A bomb disposal robot's welded aluminium hull is closed by screwed lids, and this part carries their edge along one side. It lies against the inner face of the side plate, level with the flat deck's edge, and runs 684 mm from the front of the flat deck to the rear wall. M6 lid screws enter it 40, 140, 366, 400 and 600 mm from its front end, 10 mm in from the side plate. An 18 mm wide sponge gasket, centred on the screws, lies on top. The hull is 280 mm wide inside, and a 132 mm wide battery must lift out between the two sides. The screws reach up to 11 mm below the gasket and are undone for service. The robot works in rain; 60 pieces are needed a year.

The lid needs a flat sealing face and threads that survive repeated service. A plain 20 × 10 mm bar of 6061-T6 gives both, and it welds to the aluminium side plate.

The 20 mm width supports the 18 mm gasket with 1 mm to spare at each edge, and puts the screw line in the middle. Two such bars leave 280 − 40 = 240 mm between them, so the 132 mm battery passes.

The 10 mm height gives an M6 screw 10 mm of thread, 1.7 times its diameter. Welding softens the bar around the holes from T6 to a tensile strength of about 165 MPa. The thread, with some 125 mm² in shear, still holds 125 × 0.6 × 165 = 12 400 N, and squeezing the sponge takes only a few hundred. The holes go right through: a screw that reaches 11 mm stands 1 mm out below and cannot bottom before the gasket is squeezed. Rain could creep down an open thread past the gasket, so every screw goes in with thread locker, fresh after each service. The bar is sawn to 684 mm, drilled and tapped; no other machining is needed.

CAD program (CadQuery, mm):

```python
"""Deck ledge."""

import cadquery as cq

PAN_T = 4
BROW_X = -200
TAIL_X = 488
LEDGE_W, LEDGE_H = 20, 10
DECK_LEDGE, DECK_SCREWS = (0, TAIL_X - PAN_T - BROW_X), (40, 140, 366, 400, 600)  # from the ledge's front end


ends = DECK_LEDGE
screws = DECK_SCREWS

ledge = (
    cq.Workplane("XY")
    .moveTo(sum(ends) / 2, 0)
    .rect(ends[1] - ends[0], LEDGE_W)
    .extrude(-LEDGE_H)
    .cut(
        cq.Workplane("XY")
        .pushPoints([(x, 0) for x in screws])
        .circle(6 / 2)
        .extrude(-LEDGE_H)
    )
)

result = ledge
```
